- **Job:** close a window in the side plate of a robot's rope drive. The crew looks through it to see whether roller and sheave grip the rope. They take it off to rinse the drive.
- **Window:** 34 × 86 mm with 8 mm corners, in a 3 mm aluminium plate.
- **Threads:** two M4 nuts in the plate, on the window's long centre line, 51 mm to each side of its middle.
- **Room:** across the window, a bearing holder ends 26 mm from the middle on one side, and a screw head 27.7 mm on the other.
- **Surroundings:** wet grit thrown from the rope on one side, electronics on the other. No load and no pressure.
- **Number:** 20 a year.

It has to be clear, flat and easy to remove, so it is a piece of 3 mm acrylic cut by laser. Sheet metal would keep the grit in as well, but the crew would have to unscrew it for every look.

The width is tight. With a bearing holder 26 mm from the middle, I stop at 24 mm, which makes the cover 48 mm wide. It still overlaps the window by 7 mm on each long side. Lengthwise it is 116 mm, so it laps 15 mm at each end and leaves 7 mm of acrylic beyond the screws' centres.

Two M4 screws hold it, one at each end. Their holes are 4.5 mm, because acrylic cracks when a screw bears on the side of its hole. The corners are rounded to 6 mm. It has no gasket, as it only stops splashes.

The model, in CadQuery:

```python
"""Sight cover. With the left wall of the robot's body off, the grip on the rope is checked through it; without it, the rope drive can be rinsed and cleared."""

import cadquery as cq

CLEAR = {2.5: 2.9, 3: 3.4, 4: 4.5, 5: 5.5, 6: 6.6, 8: 9.0}
SIGHT_COVER = (48, 116)
SIGHT_T = 3
SIGHT_SCREWS = ((0, -51), (0, 51))


cover = (
    cq.Workplane("XY")
    .box(*SIGHT_COVER, SIGHT_T, centered=(True, True, False))
    .edges("|Z")
    .fillet(6)
    .faces(">Z")
    .workplane(origin=(0, 0, SIGHT_T))
    .pushPoints(SIGHT_SCREWS)
    .hole(CLEAR[4])
)

result = cover
```
